In a compressed air regulator, outlet air must reach the chamber under the diaphragm from a passage below it, and the pressure should be picked up inside the moving stream, not at the passage wall. Measured down from the chamber floor, a straight hole reamed to 3.15 mm runs 14.2 mm through cast aluminium and breaks into the roof of a cross passage of 11.5 mm diameter; nothing may stand above the floor, because the diaphragm moves there. The air is filtered, at up to 12 bar and 0 to 50 °C, the piece must stay in place for life without service, and 20,000 are needed a year.

A drilled hole alone would end at the passage wall, so a small tube has to carry the opening into the stream. Drawn brass tube of 3.2 mm with a 0.5 mm wall leaves a 2.2 mm bore, resists damp air and needs only sawing and tumbling.

The tube is 0.05 mm larger than the reamed hole, so it holds by its press fit over 14.2 mm. At 17 mm long, with its top flush with the chamber floor, it reaches about 2.8 mm into the passage. There it blocks roughly 3.2 × 2.8 = 9 mm² of 104 mm².

The end is cut square, so its mouth lies parallel to the stream. Fast air should lower the pressure there slightly, so the regulator opens further as flow rises. How much this helps is to be tested.

The model, in OpenSCAD:

```openscad
// Sensing tube.

$fn = 96;

SENSE_D = 3.2;
SENSE_WALL = 0.5;
SENSE_L = 17;

eps = 0.01;

d = SENSE_D;
bore = SENSE_D - 2 * SENSE_WALL;
length = SENSE_L;

difference() {
    cylinder(d = d, h = length);
    translate([0, 0, -eps])
        cylinder(d = bore, h = length + 2 * eps);
}
```
